- Covers the rotation sensor behind a motor and keeps out dust and splashes.
- Datum: motor axis and the housing's rear face; depths run rearward.
- Housing: 85 mm square with corners cut back to 28.5 mm from the axis. A rim of 39.4 mm radius, 1.8 mm thick, stands 2.5 mm high.
- Seal between the faces: 1 mm free, to be held at 0.8 mm.
- Inside: shaft tail to 15 mm; hub of 8 mm radius to 14.2 mm; disc of 22 mm radius at 7 mm; board of 30.5 mm radius.
- M4 threads at (38.5, -24) and its quarter turns, usable for 10 mm.
- On the +y side, a rubber frame 35 mm wide seals on the first 7 mm.
- Up to 19 mm of depth is free: the motor may be 214 mm long, and its shaft and housing take 195 mm. Mounting tools pass at (±34.8, ±34.8), 6 mm radius.
- Surface to 100 °C; the cover is earthed through its screws, which are serrated under the head to cut through paint.
- 10,000 a year.

The cover must be stiff, conduct to earth and stand 100 °C, so it is an A380 die casting, painted, with no machining.

It is 18 mm deep with a 2.5 mm end wall, which leaves 1.3 mm behind the shaft's tail. The outline follows the housing, so the mounting tools pass. Side walls are 3 mm at the mouth, and the hollow fits over the rim with 0.1 mm to spare, which centres it.

Screws alone would crush the seal by feel. Four ribs inside begin 1.7 mm from the mouth and land on the 2.5 mm rim, so the seal stops at 0.8 mm.

Four ears are stepped down 4 mm, which sinks the screw heads below the end face. The 4.5 mm screw holes are cored.

Outside draft is only 1.2 degrees, because the rubber frame seals on the top. Over 7 mm the surface falls 0.15 mm, and the rubber has to follow that.

The model, in FreeCAD:

```python
"""Encoder cover. The mouth lies at z = 0, 0.8 mm behind the housing's rear face; -z points to the rear."""

import math
import FreeCAD as App
import Part
from FreeCAD import Vector

FRAME = 85
HALF = FRAME / 2
RELIEF, EAR_R, ROOT_R = 28.5, 4, 5  # the corner reliefs that let a key reach the mounting screws
COVER = 18
TIE_AT = (38.5, -24)
TIE_HOLE = 4.5
NOTCH_WIDTH = 9.4
NOTCH_DEPTH = 4
DRAFT_OUT, DRAFT_IN = 1.2, 2.5
WALL = 3
ROOM_R = HALF - WALL
ROOM_CORNER = 2.5
CAST_R, PIN_DRAFT = 1, 2  # inside corners and cored holes
BOSS_HEIGHT = 2.5
GASKET_FITTED = 0.8
STOP_R, STOP_ANGLE = 1.8, 52  # ribs in the cover that land on the rim and limit the gasket's squeeze
COVER_POCKET = 17  # its hollow runs so far on toward each screw
COVER_EDGE = 1.5
COVER_FLOOR = 2.5
QUARTERS = (0, 90, 180, 270)


def turned(point, degrees):
    """A point turned about the axis; a corner radius behind its x and y is kept."""
    c, s = math.cos(math.radians(degrees)), math.sin(math.radians(degrees))
    return (point[0] * c - point[1] * s, point[0] * s + point[1] * c, *point[2:])


def joined(pieces):
    """A closed wire through arcs (three points) and sharp corners (one point), with lines between them."""
    edges = []
    for piece, following in zip(pieces, pieces[1:] + pieces[:1]):
        if len(piece) == 3:
            edges.append(Part.Arc(*piece).toShape())
        if piece[-1].distanceToPoint(following[0]) > 1e-6:
            edges.append(Part.LineSegment(piece[-1], following[0]).toShape())
    return Part.Wire(edges)


def outline(corners, inset=0):
    """A wire through square corners (x, y) or (x, y, radius), counterclockwise, moved inward by inset."""
    pieces = []
    for i, corner in enumerate(corners):
        before, after = corners[i - 1], corners[(i + 1) % len(corners)]
        p = Vector(corner[0], corner[1], 0)
        u = (p - Vector(before[0], before[1], 0)).normalize()
        v = (Vector(after[0], after[1], 0) - p).normalize()
        p = p + Vector(-u.y - v.y, u.x + v.x, 0) * inset
        if len(corner) > 2:
            convex = u.x * v.y - u.y * v.x > 0
            r = corner[2] - inset if convex else corner[2] + inset
            middle = p + (v - u) * (r * (1 - math.sqrt(0.5)))
            pieces.append([p - u * r, middle, p + v * r])
        else:
            pieces.append([p])
    return joined(pieces)


def arc_outline(arcs, inset=0):
    """A wire through arcs (x, y, radius, from, to), moved inward by inset; clockwise arcs are hollow."""
    pieces = []
    for x, y, radius, start, end in arcs:
        r = radius - inset if end > start else radius + inset
        angles = [math.radians(a) for a in (start, (start + end) / 2, end)]
        pieces.append([Vector(x + r * math.cos(a), y + r * math.sin(a), 0) for a in angles])
    return joined(pieces)


def drafted(draw, start, end, degrees):
    """A solid from z = start to z = end, narrowing by its draft; draw(inset) gives its outline."""
    first = draw(0).translated(Vector(0, 0, start))
    last = draw(lean(abs(end - start), degrees)).translated(Vector(0, 0, end))
    return Part.makeLoft([first, last], True, True)


def lean(height, degrees):
    return height * math.tan(math.radians(degrees))


def edges_at(shape, z):
    return [e for e in shape.Edges if abs(e.CenterOfMass.z - z) < 1e-3]


def around(shape):
    """The shape at each quarter turn about the axis."""
    return [shape.rotated(Vector(0, 0, 0), Vector(0, 0, 1), a) for a in QUARTERS]


TIES = [turned(TIE_AT, a) for a in QUARTERS]
BODY_CORNERS = [turned(c, a) for a in QUARTERS for c in ((HALF, RELIEF, EAR_R), (RELIEF, RELIEF, ROOT_R), (RELIEF, HALF, EAR_R))]


def room_outline(inset=0):
    """The cover's hollow: round, with a pocket in each ear that has no screw, which runs on toward the next screw."""
    side = RELIEF - WALL
    outer = ROOM_R + CAST_R
    y1 = side + CAST_R
    x1 = math.sqrt(outer**2 - y1**2)
    x2 = COVER_POCKET + CAST_R
    y2 = math.sqrt(outer**2 - x2**2)
    a1, a2 = math.degrees(math.atan2(y1, x1)), math.degrees(math.atan2(y2, x2))
    quarter = [
        (ROOM_R - ROOM_CORNER, side - ROOM_CORNER, ROOM_CORNER, 0, 90),
        (x1, y1, CAST_R, 270, a1 + 180),
        (0, 0, ROOM_R, a1, a2),
        (x2, y2, CAST_R, a2 + 180, 180),
        (COVER_POCKET - ROOM_CORNER, ROOM_R - ROOM_CORNER, ROOM_CORNER, 0, 90),
    ]
    return arc_outline([(*turned((x, y), a), r, start + a, end + a) for a in QUARTERS for x, y, r, start, end in quarter], inset)


def stop_outline(inset=0):
    """A rib with its rounded roots, running on into the wall; it grows as the hollow narrows."""
    root_r = 2 * CAST_R
    reach = ROOM_R - root_r
    swing = math.acos((ROOM_R**2 + reach**2 - (STOP_R + root_r) ** 2) / (2 * ROOM_R * reach))
    x, y = reach * math.cos(swing), reach * math.sin(swing)
    facing = math.degrees(math.atan2(y, ROOM_R - x))
    swing = math.degrees(swing)
    arcs = [
        (x, -y, root_r, -swing, facing),
        (ROOM_R, 0, STOP_R, 180 + facing, 180 - facing),
        (x, y, root_r, -facing, swing),
        (0, 0, HALF, swing, -swing),
    ]
    return arc_outline([(*turned((cx, cy), STOP_ANGLE), r, start + STOP_ANGLE, end + STOP_ANGLE) for cx, cy, r, start, end in arcs], inset)


def room(mouth, floor, stop_top):
    hollow = drafted(room_outline, mouth, floor, DRAFT_IN)
    top_inset = lean(abs(stop_top - mouth), DRAFT_IN)
    stop = drafted(lambda inset: stop_outline(top_inset + inset), stop_top, floor, DRAFT_IN)
    for rib in around(stop):
        hollow = hollow.cut(rib)
    return hollow.makeFillet(CAST_R, edges_at(hollow, floor))


def core_pin(tip_d, tip, root, at):
    """A tapered pin of the die, from its tip to its root along z."""
    height = root - tip
    return Part.makeCone(tip_d / 2, tip_d / 2 + lean(height, PIN_DRAFT), height, Vector(at[0], at[1], tip))


x, y, half = *TIE_AT, NOTCH_WIDTH / 2
step = [(x - half, y + half, half), (x - half, -RELIEF - 6), (HALF + 2, -RELIEF - 6), (HALF + 2, y + half)]

cover = drafted(lambda inset: outline(BODY_CORNERS, inset), 0, -COVER, DRAFT_OUT)
cover = cover.makeFillet(COVER_EDGE, edges_at(cover, -COVER))
cover = cover.cut(room(0, COVER_FLOOR - COVER, GASKET_FITTED - BOSS_HEIGHT))
notch = drafted(lambda inset: outline(step, inset), -COVER, NOTCH_DEPTH - COVER, DRAFT_IN)
for tool in around(notch):
    cover = cover.cut(tool)
for tie in TIES:
    cover = cover.cut(core_pin(TIE_HOLE, NOTCH_DEPTH - COVER, 0, tie))

result = cover
Part.show(result)
```
